Wiring climbs the right side of a robot's shoulder and takes a slack turn round the shoulder joint. This part hides and protects it. Dimensions are from the base axis (x to the rear) and the turret's lower rim (z up); "out" is from the middle plane.

- Seat: flat, 79 mm out, from z = 19.3 up to the rounded head.
- M4 threads at (-59, 226), (-67, 104), (42, 165), (-40, 31), (40, 31).
- An accessory pad, an oval 41 × 19 mm centred on (0, 30), must stay usable. It stands on a block of the casting that rises through the seat, from x = -22.7 to 22.7 and up to z = 41.7.
- Surface to continue: 95.5 mm out at z = 25, 98 at 55, 103 at 115, 105 at the shoulder joint (-27, 170). The head above is round, with a radius of 70 mm at the seat.
- The wiring, 16 mm thick, reaches 93 mm out from z = 54 upward.
- Low down the shoulder is round, so in front and behind its surface meets the seat at a flat angle.

Needed: 300 a year, for dry rooms.

Space over the wiring decides the wall. At z = 54 the surface lies 98 mm out and the wiring 93, so a 2.4 mm wall leaves about 2.6 mm. Injection moulded ABS gives that thin, curved shell in its final colour.

The cover goes round the accessory pad's block in a notch with a seam of 0.3 mm and 11 mm corners, so the pad stays free with the cover on. The notch and the lower edge are drafted by 1.5° for the mould.

Low down, the outer surface meets the seat at a flat angle and would end in a feather edge, which neither fills nor lasts. There the shell ends on a square land 0.7 mm high.

Five posts take the M4 screws, two of them beside the notch, where the edge would otherwise be loose. Each screw clamps 4 mm of plastic, and its head lies sunk in a well.

The part in FreeCAD (millimetres):

```python
"""Long shoulder cover."""

import math
import FreeCAD as App
import Part
from FreeCAD import Vector

SHOULDER_H, SHOULDER_X = 345, -27  # J2 above the foot and ahead of J1
SEAM_H = 175  # J1 seam above the foot
J2_Z = SHOULDER_H - SEAM_H
CREASE = 0.7  # the crown's share of a section's length
TURRET_R = 95
HEAD_TILT = 14  # the turret's head leans forward
ROUND_CROWN = TURRET_R * (1 - math.sqrt(1 - CREASE**2))
HEAD_DX, HEAD_DZ = (78 * f(math.radians(HEAD_TILT)) for f in (math.cos, math.sin))
TURRET_ROWS = (
    (-TURRET_R, -14, TURRET_R, -14, TURRET_R, TURRET_R, 2, ROUND_CROWN),
    (-TURRET_R, 24, TURRET_R, 26, 95.5, 95.5, 2, ROUND_CROWN),
    (-94, 52, 93, 58, 98, 98, 2.1, 26),
    (-92, 80, 85, 92, 101, 101, 2.4, 19),
    (-93, 106, 73, 126, 103, 103, 3, 11),
    (-98, 130, 60, 158, 104.7, 104.7, 3.5, 5.6),
    (SHOULDER_X - HEAD_DX, J2_Z - HEAD_DZ, SHOULDER_X + HEAD_DX, J2_Z + HEAD_DZ, 105, 105, 3.6, 5),
)
SECTIONS = 18  # in the loft
COVER_WALL = 2.4
RIGHT = Vector(0, 1, 0)


def spaced(rows, count):
    """Rows at even steps, on curves that pass through the given ones and never overshoot them."""
    steps = [math.dist(a[:4], b[:4]) for a, b in zip(rows, rows[1:])]
    rates = [[(v - u) / h for u, v in zip(a, b)] for a, b, h in zip(rows, rows[1:], steps)]
    slopes = [rates[0], *([2 * p * q / (p + q) if p * q > 0 else 0 for p, q in zip(a, b)] for a, b in zip(rates, rates[1:])), rates[-1]]
    out = []
    for i in range(count):
        s, k = i * sum(steps) / (count - 1), 0
        while k < len(steps) - 1 and s > steps[k]:
            s, k = s - steps[k], k + 1
        t, h = s / steps[k], steps[k]
        out.append([(1 + 2 * t) * (1 - t) ** 2 * a + t * (1 - t) ** 2 * h * p + t * t * (3 - 2 * t) * b + t * t * (t - 1) * h * q
                    for a, b, p, q in zip(rows[k], rows[k + 1], slopes[k], slopes[k + 1])])
    return out


def section(row, wall=0, half=False):
    """One row as an outline: two flanks and two crowns, drawn in by the wall."""
    x0, z0, x1, z1, left, right, n, crown = row
    mid, reach = Vector((x0 + x1) / 2, 0, (z0 + z1) / 2), math.hypot(x1 - x0, z1 - z0) / 2 - wall
    along = Vector(x1 - x0, 0, z1 - z0).normalize()
    y, width = (right - left) / 2, (right + left) / 2 - wall
    edge = width - crown
    full = edge / (1 - CREASE**n) ** (1 / n)
    heights = [edge * math.sin(k * math.pi / 12) / math.sin(math.pi / 3) for k in range(-4, 5)]

    def point(s, t):
        return mid + along * s + Vector(0, y + t, 0)

    def flank(way):
        curve = Part.BSplineCurve()
        curve.interpolate(Points=[point(way * reach * (1 - abs(t / full) ** n) ** (1 / n), way * t) for t in heights],
                          Parameters=[float(k) for k in range(9)])
        return curve.toShape()

    def arc(way):
        return Part.Arc(point(way * CREASE * reach, way * edge), point(0, way * width), point(-way * CREASE * reach, way * edge))

    if half:
        first, last = arc(1), arc(-1)
        return Part.Wire([
            flank(1),
            first.toShape(first.FirstParameter, (first.FirstParameter + first.LastParameter) / 2),
            Part.LineSegment(point(0, width), point(0, -width)).toShape(),
            last.toShape((last.FirstParameter + last.LastParameter) / 2, last.LastParameter),
        ])
    return Part.Wire([flank(1), arc(1).toShape(), flank(-1), arc(-1).toShape()])


def skin(rows, wall=0):
    """A link's flowing outside: a loft through its rows, closed by a round head about the last row's middle."""
    x0, z0, x1, z1 = rows[-1][:4]
    link = Part.makeLoft([section(row, wall) for row in spaced(rows, SECTIONS)], True, False, False, 8)
    head = Part.Face(section(rows[-1], wall, half=True)).revolve(Vector((x0 + x1) / 2, 0, (z0 + z1) / 2), Vector(0, -1, 0), 180)
    return link.fuse(head).removeSplitter()


def at_y(y, spots):
    return [Vector(x, y, z) for x, z in spots]


CLEAR = 4.5  # M4
BUTTON = 7.6  # head of an M4 screw
COVER_DRAFT, COVER_HIGH, COVER_FILLET = 1.5, 30, COVER_WALL / 2

SPLIT_Z = 19
PAD_Z = 30
PAD_SIZE = (41, 19)

RIM = 79  # y of the cover's edge
SCREWS = ((-59, 226), (-67, 104), (42, 165), (-40, 31), (40, 31))
SEAT = 4  # screw heads above the rim
LAND = 0.7  # a square edge, where the skin runs out flat


def long_outline(y, inset):
    """It is notched round the pad."""
    x, top, low = PAD_SIZE[0] / 2 + 2.5 + inset, PAD_Z + PAD_SIZE[1] / 2 + 2.5 + inset, SPLIT_Z + 0.6 + inset
    r = 11 + inset
    d = r * math.sqrt(0.5)
    left = at_y(y, [(-120, low), (-x, low), (-x, top - r)])
    right = at_y(y, [(x, top - r), (x, low), (120, low), (120, 300), (-120, 300), (-120, low)])
    a, b = at_y(y, [(r - x, top), (x - r, top)])
    mid_a, mid_b = at_y(y, [(r - x - d, top - r + d), (x - r + d, top - r + d)])
    return Part.Wire([
        *Part.makePolygon(left).Edges,
        Part.Arc(left[-1], mid_a, a).toShape(),
        Part.LineSegment(a, b).toShape(),
        Part.Arc(b, mid_b, right[0]).toShape(),
        *Part.makePolygon(right).Edges,
    ])


def cover_zone(inset, lift=0):
    """The drafted prism that bounds a cover."""
    y, lean = RIM + lift, math.tan(math.radians(COVER_DRAFT))
    return Part.makeLoft([long_outline(y, inset + lift * lean), long_outline(y + COVER_HIGH, inset + (lift + COVER_HIGH) * lean)], True, True)


def screw_wells(points, high=COVER_HIGH):
    """The recesses and holes of a moulding's screws."""
    well = BUTTON + 0.8
    return [
        Part.makeCylinder(CLEAR / 2, SEAT + 1, p - RIGHT, RIGHT).fuse(
            Part.makeCone(well / 2, (well + 0.04 * high) / 2, high, p + RIGHT * SEAT, RIGHT))
        for p in points
    ]


def well_walls(points, high=COVER_HIGH):
    boss = BUTTON + 3.6
    return [Part.makeCone(boss / 2, (boss + 0.04 * high) / 2, high + 2, p - RIGHT * 2, RIGHT) for p in points]


def cover_outside():
    body = skin(TURRET_ROWS)
    shell = body.common(cover_zone(0))
    panel = Part.Face(Part.makePolygon(at_y(RIM + LAND, [(-400, -400), (400, -400), (400, 400), (-400, 400), (-400, -400)])))
    edge = body.common(panel).Faces[0]
    shell = shell.common(edge.extrude(RIGHT * COVER_HIGH).fuse(edge.extrude(RIGHT * -COVER_HIGH)))
    return shell.cut(screw_wells(at_y(RIM, SCREWS))).Solids[0]


def hollow(roof, walls):
    """The room under a cover, rounded where its roof meets its walls."""
    room = roof.common(walls).Solids[0]
    mouth = min(v.Y for v in room.Vertexes)
    notch_top = PAD_Z + PAD_SIZE[1] / 2 + 2.5 + COVER_WALL

    def run(edge):
        a, b = edge.Vertexes[0], edge.Vertexes[-1]
        return math.hypot(b.X - a.X, b.Z - a.Z)

    # the walls' own corners run almost straight along y
    rim = [e for e in room.Edges if e.CenterOfMass.y > mouth + 0.01 and e.CenterOfMass.z < notch_top + 3 and run(e) > 2]
    return room.makeFillet(COVER_FILLET, rim)


def cover_inside():
    return hollow(skin(TURRET_ROWS, COVER_WALL), cover_zone(COVER_WALL, -1)).cut(well_walls(at_y(RIM, SCREWS)))


result = cover_outside().cut(cover_inside())
Part.show(result)
```
